A trolley for brake drums has a welded frame under its table. This member closes the frame at each end, between two side members 796 mm apart and 120 mm high. The 15 mm table plate lies on top of all of them.

Heights count down from the table's underside, lengths from the middle. A sheet skirt screws to the outer face with M6 at 140 and 350 mm either side, 45 mm down. At one end of the trolley an air regulator goes on the same face, also with M6, 25 mm to the left and 45 mm to the right, 95 mm down. There is no way to reach a nut behind.

The drum's load stands on other members; allow 2 kN at mid-length here, a quarter of the payload. Twenty a year, used indoors in grinding dust.

With the neighbours 120 mm high and the table flat across them, a 120 mm square tube is the natural member. I use S235 box section with a 6 mm wall, sawn square to 796 mm, drilled, welded in and painted with the frame.

The load hardly matters: 2,000 × 0.796/4 = 398 N m on a section modulus of 96,000 mm³ is 4 MPa. The wall is set by the threads. Since no nut can be reached, the M6 screws go straight into the tube, and 6 mm gives them six turns.

Four holes take the skirt and two the regulator, all on the outer face. Both tubes get all six, so that one piece fits either end and the welder can't mix them up.

CAD program (build123d, mm):

```python
"""End tube, drawn standing on its right-hand end as seen from outside the trolley.

z runs along the tube from that end, +X is the outer face and +Y the top. The heights named _Z count from the floor.
"""

from build123d import *

SHEET = 2
TROLLEY_W = 1040
TROLLEY_L = 900
TABLE_Z = 760
TABLE_T = 15
TABLE = (TROLLEY_W - 2 * SHEET, TROLLEY_L - 2 * SHEET)
FRAME, FRAME_WALL = 120, 6
FRAME_Z = TABLE_Z - TABLE_T - FRAME
CROSS_TUBE_L = TABLE[0] - 2 * FRAME
SKIRT_SCREW_Z = 700
SKIRT_SCREWS = (-350, -140, 140, 350)
REGULATOR_Z = 650
REGULATOR_HOLES = (-25, 45)
HIGH = (Align.CENTER, Align.CENTER, Align.MAX)
UP = (0, 0, 1)
RIGHT = (1, 0, 0)


def on(x, y, z, up=UP, right=None):
    """A place whose z points along up; on an upright face its y points to the sky."""
    right = right or (RIGHT if abs(up[2]) > 0.99 else Vector(UP).cross(Vector(up)))
    return Plane((x, y, z), x_dir=right, z_dir=up).location


def holes(places, d, depth):
    with Locations(*places):
        Cylinder(d / 2, depth, align=HIGH, mode=Mode.SUBTRACT)


def box_section(w, h, wall):
    with BuildSketch() as section:
        RectangleRounded(w, h, wall + 2)
        RectangleRounded(w - 2 * wall, h - 2 * wall, 2, mode=Mode.SUBTRACT)
    return section.sketch


def skirt_holes(length):
    holes([on(FRAME / 2, SKIRT_SCREW_Z - FRAME_Z - FRAME / 2, length / 2 + u, RIGHT) for u in SKIRT_SCREWS], 6, FRAME_WALL)


with BuildPart() as tube:
    extrude(box_section(FRAME, FRAME, FRAME_WALL), CROSS_TUBE_L)
    skirt_holes(CROSS_TUBE_L)
    holes([on(FRAME / 2, REGULATOR_Z - FRAME_Z - FRAME / 2, CROSS_TUBE_L / 2 - u, RIGHT) for u in REGULATOR_HOLES], 6, FRAME_WALL)

result = tube.part
```
